Small gears in a vehicle's lifting and turning drives must be kept from creeping off their shafts. Each gear is 20 mm wide on a 14 mm shaft that ends 0.3 mm inside the gear's face and has an M5 thread in its end. The gear's keyway is 5 mm wide and reaches 9.3 mm from the axis. A cover stands as little as 6 mm in front of the gear's face. The teeth are straight, so there is hardly any axial force, but the drives reverse and shake. Six to a vehicle make 360 a year.

A plain disc of C45, 22 mm in diameter and 4 mm thick, does the job. Its radius of 11 mm covers the 14 mm bore and reaches 1.7 mm past the end of the keyway, so it holds gear and key together.

The space in front decides the rest. A cap screw's head of 5 mm on a 4 mm disc would need 9 mm, and there are 6. The disc is therefore countersunk for an M5 screw whose head lies flush, which leaves 2 mm to the cover. At 4 mm thick it holds the whole countersink, with about 1 mm of straight hole below it.

The shaft ends 0.3 mm short of the gear, so the disc clamps the gear and doesn't seat on the shaft.

It is turned, countersunk and parted off from bar; the back is then faced so that it lies flat.

The model, in build123d:

```python
"""Motor gear washer."""

from build123d import *

GEAR_WASHER_D, GEAR_WASHER_T = 22, 4
CLEAR = {3: 3.4, 4: 4.5, 5: 5.5, 6: 6.6, 8: 9, 10: 11, 12: 13.5}  # ISO 273 clearance holes


def outline(*corners):
    """A flat shape from its corners; a third number rounds that corner."""
    with BuildSketch() as shape:
        Polygon(*[corner[:2] for corner in corners], align=None)
        for x, y, *radius in corners:
            if radius:
                fillet(shape.vertices().sort_by_distance((x, y, 0))[0], radius[0])
    return shape.sketch


def half_section(outside, bore=None, edge=0.5):
    """Half the section of a turned piece. outside and bore are steps of (diameter, from, to); edge is the chamfer on each outer corner."""
    bore = bore or [(0, outside[0][1], outside[-1][2])]
    points = [(d / 2, z) for d, *ends in outside for z in ends] + [(d / 2, z) for d, *ends in reversed(bore) for z in reversed(ends)]
    corners = []
    for before, point, after in zip(points[-1:] + points, points, points[1:] + points[:1]):
        a, b, c = Vector(before), Vector(point), Vector(after)
        if edge and b.X and (b - a).cross(c - b).Z > 0 and min((b - a).length, (c - b).length) > 2.2 * edge:
            corners += [tuple(b + (end - b).normalized() * edge)[:2] for end in (a, c)]
        else:
            corners.append(point)
    return Plane.XZ * outline(*corners)


def sunk(points, size, on):
    """Holes for ISO 10642 countersunk screws."""
    with Locations(*[on * Pos(*point) for point in points]):
        CounterSinkHole(CLEAR[size] / 2, 1.12 * size, counter_sink_angle=90)


diameter = GEAR_WASHER_D
thickness = GEAR_WASHER_T

with BuildPart() as disc:
    revolve(half_section([(diameter, 0, thickness)]), Axis.Z)
    sunk([(0, 0)], 5, Pos(0, 0, thickness))

result = disc.part
```
